Four solar strings' minus leads meet one output lead in this piece, 15 A each in and 60 A out, at up to 80 °C. The string leads are 4 mm² and end in bare ferrules about 3.1 mm high once clamped; they come from one side. The output lead is 10 mm², its ferrule 4.8 mm high, and leaves on the opposite side. All five are slid in together on the bench and then tightened from the front, at right angles to the wires. The piece will sit in an insulating holder on a crowded plate, so keep it within 36 × 12 × 18 mm. 20,000 a year are needed.

A solid bar with cross holes does everything in one piece. Free-cutting brass saws, drills and taps quickly, and 20,000 a year doesn't call for a special tool. Stock of 10 × 15 mm is sawn to 31 mm and tinned.

The string wires go into 4.6 mm holes at ±6.4 and ±12.4 mm, and the output into a 6 mm hole in the middle, so only 30 A comes from each side. At the middle hole the section left is 150 − 60 − 35 = 55 mm², or about 0.55 A/mm². Heat is no concern there.

M4 threads over the string holes and an M5 over the output run down from the front face into the wire holes. They leave the floors whole for the ferrules to lie on. The wire axis is 10 mm below that face, which gives 7 mm or more of thread. The thinnest walls are 0.8 mm, at the two ends, so the drilling jig must locate well.

The model, in CadQuery:

```python
"""Junction bar."""

import cadquery as cq

BAR = (31, 10, 15)
BAR_FLOOR = -5
WAYS = (-12.4, -6.4, 6.4, 12.4)
WAY_SCREW = 4
OUTLET_SCREW = 5  # the screws stand on uninsulated ferrules, which lie on the unbroken floors of their holes
BAR_HOLES = [(x, 4.6, WAY_SCREW) for x in WAYS] + [(0, 6, OUTLET_SCREW)]  # x, wire hole, thread

bar = cq.Workplane("XY", origin=(0, 0, BAR_FLOOR)).box(*BAR, centered=(True, True, False))
for x, bore, screw in BAR_HOLES:
    bar = bar.cut(cq.Workplane("XZ").center(x, 0).circle(bore / 2).extrude(BAR[1], both=True))
    bar = bar.cut(cq.Workplane("XY").center(x, 0).circle(screw / 2).extrude(BAR[2]))

result = bar
```
